- Datum: x right, y back, z up, from the floor under the middle of a hydraulic jack.
- This line takes oil from the lever valve's manifold to a timing valve, which lets two small cylinders open the jack's locks.
- It ends in twin-ferrule fittings for 6 mm tube, and bottoms at (−30, 187, 302), entering from +x, and at (168, 187, 326), entering from −x. The nuts reach to x = −15 and x = 153. The timing valve is mounted first; the manifold comes on after the tube, from +x, with its fittings in place.
- Pressure: up to 750 bar. About 5 cm³ flows at each release.
- Room: an upright tube at x = 0 reaches back to y = 180; between z = 270 and 350 all others begin at y = 201. A cover post crosses at x = 135, z = 344 to 356.
- The jack stands outdoors.
- 200 needed a year.

Both ports lie on y = 187 and face each other, but one is 24 mm higher. The tube needs one sidestep in that plane.

Two right-angle bends of 12 mm radius would use up the whole 24 mm and leave no straight between them for the bender to clamp. I use two 35 degree bends instead, with the slope between x = 60 and x = 94. That leaves more than 50 mm of straight tube outside each nut, so the ferrules grip round tube. The tube cannot be sprung in between two fixed fittings: it reaches 15 mm into each, and bowing it that much shorter would bend it for good. It is pushed into the timing valve's fitting first, and the manifold is then slid onto its other end and screwed down. The tube passes 4 mm behind the upright one and stays well below the cover post.

Seamless 316, 6 × 1.5 mm, sees 125 MPa at its bore at 750 bar and does not rust. The 3 mm bore is ample for 5 cm³. Cut length is about 205 mm.

CAD program (FreeCAD, mm):

```python
"""Release tube. The origin is its end in the timing valve, (-30, 187, 302) from the brief's datum; the axes are the same."""

import math

import FreeCAD as App
import Part
from FreeCAD import Vector

BASE_HALF = 178
STRIKER_X = -60
TUBE_D, TUBE_WALL, TUBE_R = 6, 1.5, 12
FITTING_SEAT = 10
ADVANCE_Z = 266
RISE_ANGLE = 35
VALVE_Y = 187
VALVE_Z = 326
RELEASE_KNEE = 60  # corner of the tube
TIMING_BODY, TIMING_AXIS = (48, 36, 90), (28, 19)
TIMING_X = STRIKER_X - TIMING_AXIS[0]
TIMING_FEED_Z = ADVANCE_Z + 36
MANIFOLD_SEAT = BASE_HALF - FITTING_SEAT
TIMING_SEAT = TIMING_X + TIMING_BODY[0] + FITTING_SEAT


def jog(offset):
    """How far a tube runs while it steps aside."""
    return round(offset / math.tan(math.radians(RISE_ANGLE)), 1)


def rounded_way(corners, radius):
    """A wire through the corners, with an arc at each inner one."""
    edges = []
    start = corners[0]
    for before, corner, after in zip(corners, corners[1:], corners[2:]):
        a = (corner - before).normalize()
        b = (after - corner).normalize()
        half = a.getAngle(b) / 2
        setback = radius * math.tan(half)
        arc_start = corner - a * setback
        arc_end = corner + b * setback
        arc_mid = corner + (b - a).normalize() * (radius / math.cos(half) - radius)
        edges.append(Part.LineSegment(start, arc_start).toShape())
        edges.append(Part.Arc(arc_start, arc_mid, arc_end).toShape())
        start = arc_end
    edges.append(Part.LineSegment(start, corners[-1]).toShape())
    return Part.Wire(edges)


# the corners of the tube's centre line
TUBE = [
    Vector(TIMING_SEAT, VALVE_Y, TIMING_FEED_Z),
    Vector(RELEASE_KNEE, VALVE_Y, TIMING_FEED_Z),
    Vector(RELEASE_KNEE + jog(VALVE_Z - TIMING_FEED_Z), VALVE_Y, VALVE_Z),
    Vector(MANIFOLD_SEAT, VALVE_Y, VALVE_Z),
]

corners = [p - TUBE[0] for p in TUBE]
way = rounded_way(corners, TUBE_R)
outside = Part.Wire(Part.makeCircle(TUBE_D / 2, corners[0], corners[1]))
bore = Part.Wire(Part.makeCircle(TUBE_D / 2 - TUBE_WALL, corners[0], corners[1]))
piece = way.makePipeShell([outside], True, False).cut(way.makePipeShell([bore], True, False))

result = piece
Part.show(result)
```
